We need 3,000 nuts a year to tighten a plastic clamping ring onto the 18 mm tube of an insertion flowmeter, outdoors at -40 to 60 °C and on a tube that may reach 100 °C. Taking the fitting's top face as datum, its M26 x 1.5 thread, in 316L, runs from 1 to 9.5 mm below, a shoulder lies 12.5 mm below, and the ring's flat back, 23 mm outside and 18.1 mm inside, stands 6 mm above. A spanner applies 30 N m, which presses the ring with about 5.8 kN; slackened half a turn, the nut must let the tube slide, yet stop the 19 mm stub at the tube's upper end from following it in.

The nut has to push a ring squarely, pass an 18 mm tube and stop a 19 mm stub. An 18.5 mm hole does both of the last two. It is turned from 316L hexagon bar, 30 mm across flats, so the spanner faces need no milling. Steel of the same grade on both threads tends to gall, so the nut gets 3 µm of silver.

The pocket is 13 mm deep. With its floor on the ring, the nut reaches 7 mm down the fitting, which gives about four full turns of thread and leaves 5.5 mm above the shoulder for tightening.

A 3 mm relief of 26.3 mm lets the threading tool run out. It leaves 1.85 mm of wall at the flats and 236 mm² in all, so 5.8 kN pulls it at about 25 MPa. The 3.5 mm floor shears at 5,800 / (π × 23 × 3.5) = 23 MPa. Both are far below the 170 MPa yield, but bending comes closer. The ring presses at a mean diameter of 20.8 mm and the wall pulls at 28.9 mm, a lever of 4 mm, so the load bends their joint with 5.8 kN × 4 mm = 23 N m, summed round the nut. To yield right through, the wall, 2.6 mm thick on average, takes 170 × π × 28.9 × 2.6² / 4 = 26 N m and the floor, 5.55 mm wide, takes 170 × 2π × 5.55 × 3.5² / 4 = 18 N m, together 44 N m. The nut holds with a factor of about 1.9, though the relief's corner may yield a little at the surface.

The part in build123d (millimetres):

```python
"""Fitting nut. Z runs up from its open lower end, which lies 7 mm below the fitting's top face when the floor meets the ring."""

from build123d import *

FITTING_BORE = 18.5
NUT_AF = 30
NUT_L = 16.5
NUT_CROWN = 2.5
NUT_THREAD = 26
NUT_DEEP = 13
RELIEF = 3
NUT_LOWER = [(NUT_AF - 0.5, 0), (NUT_AF + 5, 1.2)]
NUT_UPPER = [(NUT_AF + 5, NUT_L - NUT_CROWN - 1.4), (NUT_AF - 0.4, NUT_L - NUT_CROWN), (NUT_AF - 0.4, NUT_L - 0.8), (NUT_AF - 2, NUT_L)]
NUT_RELIEF = (NUT_THREAD + 0.3, NUT_DEEP - RELIEF, NUT_DEEP)


def turned(profile):
    """The solid of a closed (diameter, height) profile."""
    with BuildPart() as solid:
        with BuildSketch(Plane.XZ):
            with BuildLine():
                Polyline([(d / 2, z) for d, z in profile], close=True)
            make_face()
        revolve(axis=Axis.Z)
    return solid.part


def ring(d, start, end, other_d):
    return turned([(d, start), (other_d, start), (other_d, end), (d, end)])


def hexagon(across_flats, start, end):
    with BuildPart() as bar:
        with BuildSketch(Plane.XY.offset(start)):
            RegularPolygon(across_flats / 2, 6, major_radius=False)
        extrude(amount=end - start)
    return bar.part


with BuildPart() as nut:
    add(turned([*NUT_LOWER, *NUT_UPPER, (FITTING_BORE, NUT_L), (FITTING_BORE, NUT_DEEP), (NUT_THREAD, NUT_DEEP), (NUT_THREAD, 0)]))
    add(ring(*NUT_RELIEF, 0), mode=Mode.SUBTRACT)
    add(hexagon(NUT_AF, 0, NUT_L), mode=Mode.INTERSECT)

result = nut.part
```
